The deck is the plate between a robot's chassis and its goods bay. It stands on four posts, carries four more, and has the computer on it.

Datum: its middle, x right, y forward. Posts are 30 mm square with M8 in their ends.
- Lower posts: (±160, −165), (±120, 125)
- Upper posts: (±130, −175), (±150, 120)
- Computer: M4 at 138 × 142 about (0, 20)
- Receiver and router: M4 at (±120, −11) and (±120, 91)
- Inertial unit: M4 at (0, −146) and (0, −94)
- Cables: 30 mm grommet holes at (±40, 170)
- Lock release: M8 thread at (−185, −125)
- Other payloads: M6 in two rows, x = ±175, 50 mm pitch, five each

The upper posts bring down 73 kg. The plate is lowered past ledges that leave 452 mm square. It sits inside the body but may get damp. 60 a year, no dedicated tools.

Flat plate with many holes means laser cutting, then tapping. I choose 5052-H32, which needs no paint in a damp body.

The upper posts stand about 31 mm beside the lower ones, so that the M8 heads of the lower posts stay reachable. The plate has to carry that offset. 73 kg on four posts is 179 N each, and 179 N × 32 mm = 5.7 N m. If only a strip 30 mm wide took it, 5 mm of thickness would give 46 MPa. That leaves room for shocks from sills.

The 5 mm also give an M6 thread five turns and an M4 seven, so computer and payloads screw in from above without nuts that nobody could reach.

The plate is 400 mm square with 15 mm corners. It takes in every hole and post and passes the ledges with 26 mm to spare a side. Posts get 9 mm clearance holes, which let the two frames settle before the screws are tightened.

The part in FreeCAD (millimetres):

```python
"""Deck."""

import FreeCAD as App
import Part
from FreeCAD import Vector

CLEAR = {3: 3.4, 4: 4.5, 5: 5.5, 6: 6.6, 8: 9}  # clearance holes, ISO 273 medium
RELEASE_AT = (-185, -125)
CASTOR_AT = (160, -165)
FRONT_POST_X = 120
UPPER_POST_AT = ((130, -175), (150, 120))
DECK, DECK_T, DECK_R, PAYLOAD_X, PAYLOAD_PITCH = 400, 5, 15, 175, 50
GROMMET_HOLE = 30
DECK_RISERS = [(-40, 170), (40, 170)]
ROCKER_Y = 125
EAR = 12
COMPUTER_AT, COMPUTER = (0, 20), (150, 130, 55)
RECEIVER_AT, RECEIVER = (120, 40), (60, 90, 26)
ROUTER_AT, ROUTER = (-120, 40), (60, 90, 26)
IMU_AT, IMU = (0, -120), (40, 40, 20)


def grid(dx, dy, x=0, y=0):
    """The corners of a rectangle about x, y."""
    return [(x + i * dx / 2, y + j * dy / 2) for i in (1, -1) for j in (-1, 1)]


def pair(x, y):
    """A place on the right, and its twin on the left."""
    return [(x, y), (-x, y)]


def ears(at, size):
    """The screws in a box's two flanges: four for a wide box, else two."""
    span = size[1] + EAR
    return grid(size[0] - EAR, span, *at) if size[0] > 70 else [(at[0], at[1] + s * span / 2) for s in (-1, 1)]


def holes(points, d):
    """Cutters for round holes through the deck."""
    return [Part.makeCylinder(d / 2, DECK_T + 2, Vector(x, y, -1)) for x, y in points]


CASTORS = pair(*CASTOR_AT)
FRONT_POSTS = pair(FRONT_POST_X, ROCKER_Y)
UPPER_POSTS = [p for at in UPPER_POST_AT for p in pair(*at)]
DECK_HOLES = [*ears(COMPUTER_AT, COMPUTER), *ears(RECEIVER_AT, RECEIVER), *ears(ROUTER_AT, ROUTER), *ears(IMU_AT, IMU)]
PAYLOAD_HOLES = [(s * PAYLOAD_X, k * PAYLOAD_PITCH) for s in (-1, 1) for k in range(-2, 3)]

deck = Part.makeBox(DECK, DECK, DECK_T, Vector(-DECK / 2, -DECK / 2, 0))
deck = deck.makeFillet(DECK_R, [e for e in deck.Edges if e.BoundBox.ZLength > DECK_T / 2])
deck = deck.cut([
    *holes([*CASTORS, *FRONT_POSTS, *UPPER_POSTS], CLEAR[8]),
    *holes(PAYLOAD_HOLES, 6),  # payload face: M6 at 50 pitch
    *holes(DECK_HOLES, 4),
    *holes([RELEASE_AT], 8),
    *holes(DECK_RISERS, GROMMET_HOLE),
])

result = deck
Part.show(result)
```
